The top and bottom barn-door leaves of a spotlight cut off stray light and close over the lens for transport. They are alike: 6,000 a year.

Datum: the hinge axis, which is the centre line of a 4 mm wire, and the middle of the leaf.
- The wire belongs to a square, 154 mm across outside. A folded leaf should not overhang it.
- Spring clips, 14 mm wide, grip the leaf on both faces, 53 mm to each side of the middle. They reach 18 mm out from the axis. An M3 screw joins each pair 13 mm out.
- Two other leaves fold first. Their screw tips then stand 6.7 mm ahead of the hinge plane, 22 mm from this axis and 62 mm to each side.
- Folded, this leaf may stand 25 mm ahead of that plane.
- It should shade about 100 mm ahead of the hinge. The hinge slips at about 1.6 N at the tip, so the leaf must be light.
- It hangs in a hot beam and must not reflect.

A flat leaf would have to rise about 19 degrees over those screw tips, and its end, 102 mm out, would stand 33 mm ahead. A 30 degree crease solves this: the root climbs over the screws and the blade runs back toward the lens. The folded leaf then stands about 12 mm ahead.

The crease starts 24 mm from the axis. That is behind the screws and 6 mm past the clips, so they sit on flat metal. Its inside radius is 1.5 mm on 1 mm sheet.

At the crease the leaf is 154 mm wide, the same as the wire square. It narrows to 130 at the root, and in a gentle bow to 130 at the tip. The blade is 79 mm long. Corners are rounded for the hands.

In 1 mm aluminium 5052-H32 it weighs about 40 g, which takes some 0.02 N·m to hold, a small part of what the hinge offers. It is laser-cut, creased on the brake and powder-coated matt black on both faces.

The model, in FreeCAD:

```python
"""Long leaf."""

import FreeCAD as App
import Part
from FreeCAD import Vector

CLEAR = {3: 3.4, 4: 4.5, 5: 5.5, 8: 8.5}  # clearance holes
LEAF_T, LEAF_ROOT, LEAF_CORNER = 1, 5, 4
LONG_W, LONG_BELLY, LONG_END, LONG_BLADE = 154, 150, 130, 79
CREASE_AT, CREASE, CREASE_R = 24, 30, 1.5
CLIP_X = 53
CLIP_SCREW_AT = 13


def upright_edges(solid, y):
    """The edges through the leaf's thickness at y."""
    return [
        e for e in solid.Edges
        if abs(e.Length - LEAF_T) < 1e-6 and abs(e.CenterOfMass.y - y) < 1e-6
    ]


def long_leaf_flats():
    """The root up to the crease, and the blade from y = 0 on."""
    z = -LEAF_T / 2
    outline = Part.makePolygon([
        Vector(LONG_END / 2, LEAF_ROOT, z),
        Vector(LONG_W / 2, CREASE_AT, z),
        Vector(-LONG_W / 2, CREASE_AT, z),
        Vector(-LONG_END / 2, LEAF_ROOT, z),
        Vector(LONG_END / 2, LEAF_ROOT, z),
    ])
    root = Part.Face(outline).extrude(Vector(0, 0, LEAF_T))
    root = root.makeFillet(LEAF_CORNER, upright_edges(root, LEAF_ROOT))
    for x in (CLIP_X, -CLIP_X):
        root = root.cut(Part.makeCylinder(CLEAR[3] / 2, LEAF_T, Vector(x, CLIP_SCREW_AT, z)))

    root_right = Vector(LONG_W / 2, 0, z)
    root_left = Vector(-LONG_W / 2, 0, z)
    end_right = Vector(LONG_END / 2, LONG_BLADE, z)
    end_left = Vector(-LONG_END / 2, LONG_BLADE, z)
    outline = Part.Wire([
        Part.LineSegment(root_left, root_right).toShape(),
        Part.Arc(root_right, Vector(LONG_BELLY / 2, LONG_BLADE / 2, z), end_right).toShape(),
        Part.LineSegment(end_right, end_left).toShape(),
        Part.Arc(end_left, Vector(-LONG_BELLY / 2, LONG_BLADE / 2, z), root_left).toShape(),
    ])
    blade = Part.Face(outline).extrude(Vector(0, 0, LEAF_T))
    blade = blade.makeFillet(LEAF_CORNER / 2, upright_edges(blade, LONG_BLADE))
    return root, blade


root, blade = long_leaf_flats()
crease_z = -CREASE_R - LEAF_T / 2
crease_base = Vector(0, CREASE_AT, crease_z)
crease_axis = Vector(-1, 0, 0)
section = Part.makePolygon([
    Vector(-LONG_W / 2, CREASE_AT, -LEAF_T / 2),
    Vector(-LONG_W / 2, CREASE_AT, LEAF_T / 2),
    Vector(LONG_W / 2, CREASE_AT, LEAF_T / 2),
    Vector(LONG_W / 2, CREASE_AT, -LEAF_T / 2),
    Vector(-LONG_W / 2, CREASE_AT, -LEAF_T / 2),
])
bend = Part.Face(section).revolve(crease_base, crease_axis, CREASE)
blade.translate(Vector(0, CREASE_AT, 0))
blade.rotate(crease_base, crease_axis, CREASE)
leaf = root.fuse(bend).fuse(blade).removeSplitter()

result = leaf
Part.show(result)
```
